This is the lower flange of the box in the middle of a four-rotor drone, and it ties opposite arms together. From the craft's centre, with the arms on the diagonals, the arm brackets are screwed down with M3 at 101 and 127 mm along each diagonal, 14.7 mm to each side. Each can pull outward with 0.9 kN. Four 7.8 mm pillars pass at (±88, ±30). M4 payload screws pass at (±74.5, ±25), and two cross members take M3 at (±74.5, ±41). A circuit board needs M3 at (±28, ±28) and (±28, -95). The M3 screws are driven from above, and nothing below them can be reached. The part must go in through a round opening of 285 mm, which a flat cuts off at y = 136 and two lugs narrow at the sides, to x = ±121. 300 a year.

The main load is a pull along the diagonals, so the board is a flat sheet with the material left there: two strips 32 mm wide that cross at the centre, and a rim that joins them and holds the other screws. Windows take out the rest.

I cut it by laser from 1.21 mm 6061-T6. The weakest strip section is beside a circuit-board hole, 27.8 x 1.21 mm; 0.9 kN there gives 27 MPa.

The outline is 192 x 200 mm, with a tongue 39 mm wide reaching 134 mm out under each bracket. Across the tongues that is about 271 mm, which passes the round. With the tongues on the diagonals the board reaches about 107 mm from the centre in x and in y, so it also passes the lugs and the flat, but it must not be turned on its way in. Holes of 4.25 mm, +0.08 and no less, take self-clinching M3 nuts, since nobody can hold a nut underneath. The nuts' shanks measure up to 4.22 mm, and may not enter a hole of 4.2 mm. The pillars get 8.1 mm holes, which leave room for glue. The sheet is too limp to tumble, so its edges are brushed.

The part in CadQuery (millimetres):

```python
"""Bottom board. Bonded on the pillars' feet. It carries the distribution board."""

import math

import cadquery as cq

WHEELBASE = 1200
ARM_ANGLES = (45, 135, 225, 315)  # the two rear arms are white, the two front arms red
CORNERS = ((1, 1), (-1, 1), (-1, -1), (1, -1))
GEAR_X, GEAR_Y = 176, 60  # between the four pillars
M4_HOLE = 4.5
SHEET = 1.21
CLINCH = {3: (4.25, 6.3, 1.5), 4: (5.4, 7.9, 2)}  # self-clinching nuts: hole (+0.08, no less), body, height
PILLAR_HOLE = 8.1
BOTTOM_SIZE, BOTTOM_WINDOW, BOTTOM_REACH, BOTTOM_TONGUE, TONGUE_HOLE = (192, 200), (138, 180), 134, 39, 20
DIAGONAL_W, WINDOW_TO, WINDOW_R, CORNER_R = 32, 92, 4, 3
ESC_AT, FOOT_AT, FOOT_PITCH = 101, 127, 29.4  # the inner pair of a bracket's foot screws also holds a speed controller
FOOT_SCREWS = tuple((station, side * FOOT_PITCH / 2) for station in (ESC_AT, FOOT_AT) for side in (-1, 1))  # station, offset
BEARER_SCREW_Y = 82
PAYLOAD_X = 149
PAYLOAD_Y = 50
STANDOFF_AT = 28
STANDOFFS = tuple((x * STANDOFF_AT, y * STANDOFF_AT) for x, y in CORNERS)
PCB_SCREWS = (*STANDOFFS, (-STANDOFF_AT, -95), (STANDOFF_AT, -95))


def corners(width, length):
    return [(x * width / 2, y * length / 2) for x, y in CORNERS]


def on_arm(angle, station, across):
    c, s = math.cos(math.radians(angle)), math.sin(math.radians(angle))
    return (station * c - across * s, station * s + across * c)


def on_arms(spots):
    """The same (station, offset) places at all four arms, in plan."""
    return [on_arm(angle, *spot) for angle in ARM_ANGLES for spot in spots]


BEARER_SCREWS = corners(PAYLOAD_X, BEARER_SCREW_Y)


def plate(width, length, angle=0):
    return cq.Workplane("XY").transformed(rotate=(0, 0, angle)).rect(width, length).extrude(SHEET)


def board_windows(window):
    """They leave a rim, and two diagonals that tie opposite arms together."""
    windows = plate(*window).intersect(plate(2 * WINDOW_TO, 2 * WINDOW_TO, ARM_ANGLES[0]))
    for angle in ARM_ANGLES[:2]:
        windows = windows.cut(plate(WHEELBASE, DIAGONAL_W, angle))
    return windows.edges("|Z").fillet(WINDOW_R)


def board_blank(size, window, reach, width):
    """A board with a tongue at each arm."""
    blank = plate(*size)
    for angle in ARM_ANGLES[:2]:
        blank = blank.union(plate(WHEELBASE, width, angle))
    blank = blank.intersect(plate(2 * reach, 2 * reach, ARM_ANGLES[0]))
    return blank.edges("|Z").fillet(CORNER_R).cut(board_windows(window))


board = board_blank(BOTTOM_SIZE, BOTTOM_WINDOW, BOTTOM_REACH, BOTTOM_TONGUE)
for size, places in ((PILLAR_HOLE, corners(GEAR_X, GEAR_Y)), (M4_HOLE, corners(PAYLOAD_X, PAYLOAD_Y)), (CLINCH[3][0], [*on_arms(FOOT_SCREWS), *PCB_SCREWS, *BEARER_SCREWS]),
                     (TONGUE_HOLE, on_arms([((ESC_AT + FOOT_AT) / 2, 0)]))):
    board = board.cut(cq.Workplane("XY").pushPoints(places).circle(size / 2).extrude(SHEET))

result = board
```
